- One of two pieces that meet at a mecanum wheel's middle plane and hold its rollers. Datum: that plane and the axle, z.
- Rollers: nine, evenly spaced, axes 39 mm from the axle at 45° to it. For the roller at +x, the axis runs along (0, -1, 1).
- Each roller is 19 mm across and 43 mm long, and turns on a loose steel pin, 3 × 50 mm. Pins must not work out or show.
- Drive: metal hexagon, 12 mm across flats, through the middle; no play allowed.
- Cover: 54 mm disc, seated at z 16 to 21, its foot 14.4 mm across at z 6.
- Envelope: 97 mm across, 21 mm from the middle plane.
- Loads: 110 N on a roller; 0.98 N m on the hexagon; 29 N along a roller.
- Rollers are replaced by hand. 4,800 a year, for both sides of the wheel.

A 45° roller looks the same when the wheel is turned over, so one shape can serve as both halves. That saves a tool. I mould it in ABS.

Nine lugs, 4.4 mm thick, stand square to the rollers with 0.35 mm of play. Each has a blind pocket, so the pin's end is covered. The pocket opens along the axle, which is also how the mould opens. A funnel leads the pin into a seat 0.08 mm narrower than the pin, so the rollers stand by themselves while the second half closes.

The hexagon is 11.92 mm across flats for a light press fit. Its straight seat is 3 mm long in each half; at 0.98 N m the ABS sees about 7 MPa.

Three pegs and three holes align the halves. Posts and clearance holes for tapping screws are arranged so that they meet when one half is turned over. Three screws then open the wheel for a new roller. Web and bowl wall are about 2 mm.

CAD program (build123d, mm):

```python
"""Hub half left."""

from math import cos, radians, tan
from build123d import *

WHEEL_D, WHEEL_HALF = 97, 21
ROLLERS, ROLLER_ANGLE, ROLLER_D, ROLLER_L = 9, 45, 19, 43
ROLLER_RING = (WHEEL_D - ROLLER_D) / 2
ROLLER_PLAY = 0.35
PIN_D, PIN_L, PIN_GRIP, PIN_END_PLAY = 3, 50, 0.08, 0.3  # ISO 2338 pin
PIN_SEAT, PIN_FUNNEL, PIN_LEAD_IN = 0.5, 2, 0.9  # the seat ends so far under the pin's axis; depth and widening of the funnel below it
HUB_PARTING, HUB_WEB, HUB_BOSS_D, HUB_BOSS_H = 19.4, 2, 17.5, 6
HUB_OUTSIDE = [(27.5, 0), (27.8, 12), (29.3, 14.5), (29.5, 18.8), (36.5, HUB_PARTING), (36.3, WHEEL_HALF)]  # radius, z
HUB_INSIDE = [(27.3, WHEEL_HALF), (27.2, 15.8), (26, 15.8), (25.5, HUB_WEB)]
LUG_T, LUG_TIP, LUG_FOOT_Z = 4.4, 4.2, 11.5
LUG_PLAN = [(33.5, 6.5), (46.5, 19), (26, 26), (20, 12)]  # radial, tangential; the second corner is rounded
LUG_VALLEY, LUG_RIDGE = [(20, 24.5), (52, 8)], (25, 30)  # the fold between the lug's facets: radial, z; the far corner of the second facet
HUB_SCREWS, HUB_SCREW_RING, HUB_SCREW_ANGLE = 3, 17, 30
HUB_PILOT, HUB_SCREW_HOLE, HUB_POST_D, HUB_POST_H = 2.3, 3.2, 6, 8
PEG_D, PEG_H, PEG_RING, PEG_ANGLE, PEG_HOLE = 3, 2, 21, 50, 3.15
DRAFT = 1
COUPLING_HEX = 12
HEX_GRIP = 0.08  # the hub is a light press fit on the hexagon, so that it has no backlash
UP = (Align.CENTER, Align.CENTER, Align.MIN)


def outline(points, radius=0, plane=Plane.XY):
    """A face through the points, with rounded corners."""
    if sum(a[0] * b[1] - b[0] * a[1] for a, b in zip(points, [*points[1:], points[0]])) < 0:
        points = points[::-1]
    with BuildSketch(plane) as face:
        Polygon(*points, align=None)
        if radius:
            fillet(face.vertices(), radius)
    return face.sketch


def turned(points):
    """The section of a round piece, from (radius, z) points."""
    return outline(points, plane=Plane.XZ)


def drafted(d, h, z=0, sign=1):
    """A round boss (sign 1) or cored hole (sign -1) that rises by h from z."""
    return turned([(0, z), (d / 2, z), (d / 2 - sign * abs(h) * tan(radians(DRAFT)), z + h), (0, z + h)])


def lug_fold(depth=0):
    """The room over a lug's two facets; the first stands square to the roller. Sunk by LUG_T along the roller, it gives their underside."""
    c = cos(radians(ROLLER_ANGLE))
    level = (ROLLER_L / 2 + ROLLER_PLAY + LUG_T) / c
    (x0, top), (x1, bottom) = LUG_VALLEY
    corners = [(x0, level - top, top), (x1, level - top, top), (x1, level - bottom, bottom), (x1, LUG_RIDGE[1], top), (*LUG_RIDGE, top)]
    with BuildPart() as fold:
        ConvexPolyhedron([(x, y - depth * c, z - depth * c) for x, y, z in corners])
    return fold.part


def pin_pocket():
    """A funnel along the axle leads a pin's end into a seat that grips it, so that the rollers stand in one half while the other closes"""
    r, end, start, knee = PIN_D / 2, PIN_L / 2 + PIN_END_PLAY, ROLLER_L / 2 - PIN_D, -PIN_SEAT - PIN_FUNNEL
    c, slope, mouth = cos(radians(ROLLER_ANGLE)), tan(radians(DRAFT)), LUG_FOOT_Z - 2

    def corners(half_width, across):
        """At both ends of the pocket, so far from the pin's axis toward the hub's face."""
        return [(half_width, (along - across) * c, (along + across) * c) for along in (start, end)]

    def dropped(points, lean):
        return [(half_width + lean * (z - mouth), y + lean * (z - mouth), mouth) for half_width, y, z in points]

    roof, throat, lip = corners(r - PIN_GRIP / 2, r), corners(r - PIN_GRIP / 2, -PIN_SEAT), corners(r + PIN_LEAD_IN, knee)
    with BuildPart() as pocket:
        for points in (roof + throat + dropped([roof[0], throat[1]], 0), throat + lip + dropped(lip, slope)):
            ConvexPolyhedron([(ROLLER_RING + s * half_width, y, z) for half_width, y, z in points for s in (-1, 1)])
    return pocket.part


def make_hub_right():
    """Half of a right-handed hub. Two halves, back to back on z = 0, trap the nine pins."""
    fold, underside, pocket = lug_fold(), lug_fold(LUG_T), pin_pocket()
    with BuildPart() as above:
        add(underside)
        with Locations((0, 0, HUB_PARTING)):
            Cylinder(WHEEL_D / 2, WHEEL_HALF, align=UP)
    with BuildPart() as lug:
        with BuildSketch(Plane.XY.offset(LUG_FOOT_Z)) as plan:
            add(outline(LUG_PLAN))
            fillet(plan.vertices().sort_by(Axis.X)[-1], LUG_TIP)
        extrude(amount=WHEEL_HALF - LUG_FOOT_Z, taper=DRAFT)
        add(above.part, mode=Mode.INTERSECT)
    with BuildPart() as post:
        revolve(drafted(HUB_POST_D, HUB_POST_H), Axis.Z)
    with BuildPart() as peg:
        revolve(drafted(PEG_D, -PEG_H), Axis.Z)
    with BuildPart() as hub:
        revolve(turned([(0, 0), *HUB_OUTSIDE, (0, WHEEL_HALF)]), Axis.Z)
        with PolarLocations(0, ROLLERS):
            add(lug.part)
            add(fold, mode=Mode.SUBTRACT)
            add(pocket, mode=Mode.SUBTRACT)
        with BuildSketch(Plane.XZ) as bowl:
            add(outline([(0, WHEEL_HALF), *HUB_INSIDE, (0, HUB_WEB)]))
            fillet(bowl.vertices().group_by(Axis.Y)[0].sort_by(Axis.X)[-1], HUB_WEB / 2)
        revolve(axis=Axis.Z, mode=Mode.SUBTRACT)
        revolve(drafted(HUB_BOSS_D, HUB_BOSS_H), Axis.Z)
        with PolarLocations(HUB_SCREW_RING, HUB_SCREWS, -HUB_SCREW_ANGLE):
            add(post.part)
            Cone(HUB_PILOT / 2 - 0.08, HUB_PILOT / 2 + 0.08, HUB_POST_H, align=UP, mode=Mode.SUBTRACT)
        with PolarLocations(HUB_SCREW_RING, HUB_SCREWS, HUB_SCREW_ANGLE):
            Cylinder(HUB_SCREW_HOLE / 2, HUB_WEB, align=UP, mode=Mode.SUBTRACT)
        with PolarLocations(PEG_RING, HUB_SCREWS, PEG_ANGLE):
            add(peg.part)
        with PolarLocations(PEG_RING, HUB_SCREWS, -PEG_ANGLE):
            Cylinder(PEG_HOLE / 2, HUB_WEB, align=UP, mode=Mode.SUBTRACT)
        with BuildSketch(Plane.XY.offset(HUB_BOSS_H / 2), mode=Mode.PRIVATE) as hexagon:  # 12 mm wheel hexagon: a straight seat, and a drafted mouth
            RegularPolygon((COUPLING_HEX - HEX_GRIP) / 2, 6, major_radius=False)
        extrude(hexagon.sketch, -HUB_BOSS_H / 2, mode=Mode.SUBTRACT)
        extrude(hexagon.sketch, HUB_BOSS_H / 2, taper=-DRAFT / 2 - 0.1, mode=Mode.SUBTRACT)
    return hub.part


right = make_hub_right()
with BuildPart() as hub:
    add(right)
    mirror(about=Plane.XZ, mode=Mode.REPLACE)

result = hub.part
```
